Sheet covers stand round the edge of a truck's deck and need a hidden foot inside to screw them down.

- The cover is 2 mm steel sheet, upright, painted after all work on it is done. No fixing may show outside.
- The deck is flat and lies at right angles to the cover. It has an M6 thread 20 mm in from the cover's inner face.
- The screw is an M6 × 12 with a 10 mm cylindrical head, driven from above with a straight key.
- A person leaning on the cover may load one foot with 150 N, inward or outward, about 15 mm above the deck.
- The covers' positions vary by a few tenths of a millimetre.
- Six to a truck, 900 a year.

An angle with equal legs of 30 mm joins the two faces. One leg is welded to the inside of the cover, so nothing shows, and the other lies on the deck.

It is laser-cut from 3 mm DC01 and bent once, with a 3 mm inside radius. DC01 folds and welds well to thin covers, and the foot is painted with them.

At 24 mm wide, the bend sees 150 N × 15 mm/36 mm³ = 63 MPa when someone leans on the cover.

The hole is 20 mm from the upright's outer face. The screw's head then clears the bend by 9 mm, and the key comes straight down beside the cover. The hole is 6.6 mm, which gives 0.3 mm of play all round for the covers' tolerance. From its middle, 10 mm of leg remain to the edge.

CAD program (CadQuery, mm):

```python
"""Foot bracket."""

import cadquery as cq

CLEAR = {3: 3.4, 4: 4.5, 5: 5.5, 6: 6.6, 8: 9, 10: 11}  # clearance holes, ISO 273
BRACKET_LEG, BRACKET_W, BRACKET_T, BRACKET_HOLE = 30, 24, 3, 20


def angle_section():
    bend = 2 * BRACKET_T  # outside radius; the inside radius is BRACKET_T
    return (
        cq.Workplane("XZ")
        .moveTo(0, BRACKET_LEG)
        .lineTo(0, bend)
        .tangentArcPoint((bend, 0), relative=False)
        .lineTo(BRACKET_LEG, 0)
        .lineTo(BRACKET_LEG, BRACKET_T)
        .lineTo(bend, BRACKET_T)
        .tangentArcPoint((BRACKET_T, bend), relative=False)
        .lineTo(BRACKET_T, BRACKET_LEG)
        .close()
    )


hole = cq.Workplane("XY").center(BRACKET_HOLE, 0).circle(CLEAR[6] / 2).extrude(BRACKET_T)
bracket = angle_section().extrude(BRACKET_W / 2, both=True).cut(hole)

result = bracket
```
